Please design the top rung of a ladder's lower section. It also houses the section's two locking pins. Datum: the rung's middle, in the plane of the side members' front faces.

The side members are aluminium channels with flat faces 26 mm wide, centred 155 mm to each side. The rung stands on those faces and carries 1,500 N, or 2,600 N in test.

A plastic guide, 21 mm across and 38 mm long, enters each end, centred 13 mm in front of the datum plane. Its 24 mm collar seats on the rung's end, 163 mm from the middle. Sliding parts 20 mm across run on inwards to 90 mm from the middle. One 5 mm rivet from the front, at 155 mm, holds each guide.

The ladder leans 16 degrees and is used either way up. Treads need 20 mm of depth and a grip for wet shoes. Yearly need: 60,000.

The guide decides the section: the rung has to be a tube with a 21 mm passage close to the side members. It is an extruded hollow wedge, 30 mm deep, 31 mm high at the back and about 20 mm at the nose, with 2 mm walls. That leaves 0.5 mm round the guide.

Top and bottom slope 10 degrees alike. Either can be the tread, 6 degrees from level, with about 24 mm of flat and four small ribs for grip.

The rung is sawn square to 326 mm, which puts its ends under the guides' collars, and gets two 5.1 mm holes in its nose. It is welded to the channels and aged with them to 6061-T6.

With fixed ends and 284 mm between the channels, 1,500 N gives 1,500 × 284 / 8 / 1,380 mm³ = 39 MPa; the test gives 67 MPa. That leaves room for the softer metal beside the welds.

The part in CadQuery (millimetres):

```python
"""Top outer rung."""

from math import radians, tan
import cadquery as cq

CLEAR = 280
SIDE_PLAY = 1
RIVET_HOLE = 5.1
RAIL_W = 25
RAIL_X = (CLEAR + RAIL_W) / 2
GRIP_R = 0.6
CHANNEL_W = 26
WEB = 2
STEP_WALL = 2
CHANNEL_X = RAIL_X + RAIL_W / 2 + SIDE_PLAY + WEB - CHANNEL_W / 2
STEP_D, STEP_H, STEP_SLOPE, STEP_END = 30, 31, 10, 8  # outer rung

end = CHANNEL_X + STEP_END
nose = STEP_H / 2 - STEP_D * tan(radians(STEP_SLOPE))
corners = [(0, -STEP_H / 2), (STEP_D, -nose), (STEP_D, nose), (0, STEP_H / 2)]
grips = [(x, s * (STEP_H / 2 - x * tan(radians(STEP_SLOPE)))) for x in range(6, STEP_D, 6) for s in (1, -1)]

# x is the height over the flange
section = cq.Plane(origin=(-end, 0, 0), xDir=(0, -1, 0), normal=(1, 0, 0))

rung = (
    cq.Workplane(section)
    .polyline(corners).close()
    .extrude(2 * end)
    .edges("|X").edges("<Y").fillet(4)
    .edges("|X").edges(">Y").fillet(2.5)
)
hollow = (
    cq.Workplane(section)
    .polyline(corners).close()
    .offset2D(-STEP_WALL)
    .extrude(2 * end)
    .edges("|X").edges("<Y").fillet(4 - STEP_WALL)
    .edges("|X").edges(">Y").fillet(2.5 - STEP_WALL)
)
ribs = cq.Workplane(section).pushPoints(grips).circle(GRIP_R).extrude(2 * end)

# the guides' rivets in front
result = (
    rung.cut(hollow)
    .union(ribs)
    .faces("<Y").workplane(origin=(0, -STEP_D, 0))
    .pushPoints([(CHANNEL_X, 0), (-CHANNEL_X, 0)])
    .hole(RIVET_HOLE, STEP_WALL + 1)
)
```
